- One of two plates, 41 mm apart, that link a walking robot's hip to its knee, 120 mm away.
- Datum: hip axis, x toward the knee.
- At (0, 0) and (120, 0) it sits on a servo's horn or its idler: 22 mm discs with a 9.8 mm pilot, 1.8 mm high, and M2 threads every 45° on a 16 mm circle.
- At (60, 0) a bar, 19 × 6.35 mm in section, joins the two plates. Its end has an M3 thread in the middle and two tenons, 3.96 mm h8 and 1.8 mm long, at (56.75, 5.63) and (63.25, −5.63), each placed within a zone 0.03 mm across. Tenons and plate may shift against each other by no more than 0.1 mm.
- Loads in the plate's plane with servos stalled: 2.5 N m at a driven end; and, as the leg twists, 61 N at each end, up at one and down at the other.
- Dry indoor use with some grit; sixty a year.

A flat link loaded in its own plane suits laser-cut sheet. I use 1.9 mm 6061-T6, just thicker than the tenons are long, so they don't stand proud of the plate.

The plate is an S-shaped strip, 22 mm wide to match the discs, made of two like bows of 8 mm. At its middle the strip runs at 30°, so the bar's wide side lies square across it and 2.5 mm of metal remains outside each tenon hole.

Each bow has a 12 mm wide window, which leaves two 5 mm rails. The twist's 61 N bend each rail over half the window: 30 N × 15 mm / 7.9 mm³ = 57 MPa. With the plate's overall bending I estimate 100 MPa, under half the alloy's yield.

Laser-cut holes are too rough for the tenons. Those two are reamed, each placed within a zone 0.04 mm across. At 4 mm H7 they would be too tight: play could be as little as 0.04 mm, while the spacing of holes and tenons can differ by 0.04 + 0.03 = 0.07 mm, so both tenons might not enter. I therefore make these holes 4.03 mm H7; play is then 0.07 to 0.10 mm, just within the limit. The 10 mm pilot holes centre the plate, and four M2 screws at each end hold it.

The part in build123d (millimetres):

```python
"""Thigh plate. An S of two like bows, with a window in each."""

import math
from build123d import *

THIGH = 120
THICK = 1.9
CLEAR = {2: 2.2, 2.5: 2.7, 3: 3.2, 4: 4.2}
HORN_PCD = 16
PILOT_HOLE = 10
THIGH_W, THIGH_BOW, THIGH_WINDOW_W = 22, 8, 12
THIGH_WINDOW = (0.33, 0.8)  # its two centres, as parts of each bow
THIGH_SCREWS = (45, 135, 225, 315)
WEB_SLANT = 30
TENON_HOLE = 4.03  # reamed H7; 0.07 over the tenons, so that both go in at once
TENON_SPAN = 13
TENONS = [(0, TENON_SPAN / 2), (0, -TENON_SPAN / 2)]
WEB = Pos(THIGH / 2, 0) * Rot(0, 0, WEB_SLANT)


def horn_points(angles):
    return [(HORN_PCD / 2 * math.cos(math.radians(a)), HORN_PCD / 2 * math.sin(math.radians(a))) for a in angles]


with BuildPart() as plate:
    with BuildSketch():
        with BuildLine(mode=Mode.PRIVATE):
            bows = [SagittaArc((end, 0), (THIGH / 2, 0), -THIGH_BOW) for end in (0, THIGH)]
        SlotArc(Wire([bow.edge() for bow in bows]), THIGH_W)
        for bow in bows:
            SlotArc(bow.edge().trim(*THIGH_WINDOW), THIGH_WINDOW_W, mode=Mode.SUBTRACT)
        with Locations((0, 0), (THIGH, 0)):
            Circle(PILOT_HOLE / 2, mode=Mode.SUBTRACT)
            with Locations(*horn_points(THIGH_SCREWS)):
                Circle(CLEAR[2] / 2, mode=Mode.SUBTRACT)
        with Locations(WEB):
            Circle(CLEAR[3] / 2, mode=Mode.SUBTRACT)
            with Locations(*TENONS):
                Circle(TENON_HOLE / 2, mode=Mode.SUBTRACT)
    extrude(amount=THICK)

result = plate.part
```
